A servo turns a valve stem, but the two axes may lie 0.25 mm apart and their heights may differ by 0.3 mm. This loose piece passes the torque between them. Datum: the floor of the servo hub's slot, on the axis.

- Hub, brass: slot 3 mm wide and 2.4 mm deep across a 6.4 mm hub, with a 4.6 mm bore in its middle.
- Stem, hardened steel: tang 1.58 mm thick and 2.97 mm wide, at right angles to the hub's slot. Its end is 1.7 mm above the datum, and its shoulders, where the round stem begins, are at 3.7 mm.
- Fixed surroundings: a 7.6 mm bore from 2.8 mm up, and a ceiling at 3.8 mm.
- Torque: 0.2 N·m at stall, both ways.
- Play between hub and stem: at most 1.5° in all at nominal sizes.
- Greased; 1,000 a year.

Offset axes with little play suit an Oldham slider: it moves along the hub's slot, and the tang moves across it. Phosphor bronze slides well on the hardened tang. The piece is milled on the bar and sawn off in one set-up.

It is 6 mm long, nearly the hub's full width, because a longer slider has less angular play. Its corners swing at 3.25 mm; with 0.25 mm of offset that makes 3.5 mm, inside the 3.8 mm bore radius.

Both fits have 0.02 mm of clearance: 2.98 mm in the hub, and a 1.6 mm slot for the tang. That gives 0.4° and 0.9°, 1.3° in all.

At 3.3 mm high it stays 0.4 mm under the tang's shoulders and 0.5 mm under the ceiling, so the 0.3 mm height error still leaves 0.1 mm. The cross slot is 2 mm deep, so its floor lies 0.4 mm under the tang, enough for the 0.3 mm height error, and a 1.3 mm web joins the two halves. The slot's mouth is chamfered to find the tang during blind assembly.

The model, in CadQuery:

```python
"""Coupling slider. Middle piece of the coupling. It lies along x in the hub's slot; z = 0 is its underside."""

import cadquery as cq

LEAD_IN = 0.3
SLIDE_PLAY = 0.02
HUB_SLOT = 3
SLIDER_L, SLIDER_W, SLIDER_H, SLIDER_R = 6, HUB_SLOT - SLIDE_PLAY, 3.3, 0.3
SLIDER_SLOT, SLIDER_SLOT_DEPTH = 1.6, 2

outline = cq.Workplane("XY").rect(SLIDER_L, SLIDER_W)
slider = outline.extrude(SLIDER_H).edges("|Z").fillet(SLIDER_R)

slot_plane = cq.Workplane("XZ", origin=(0, 0, SLIDER_H))
slot = slot_plane.rect(SLIDER_SLOT, 2 * SLIDER_SLOT_DEPTH).extrude(SLIDER_W, both=True)
lead_in = slot_plane.polygon(4, SLIDER_SLOT + 2 * LEAD_IN).extrude(SLIDER_W, both=True)

result = slider.cut(slot).cut(lead_in)
```
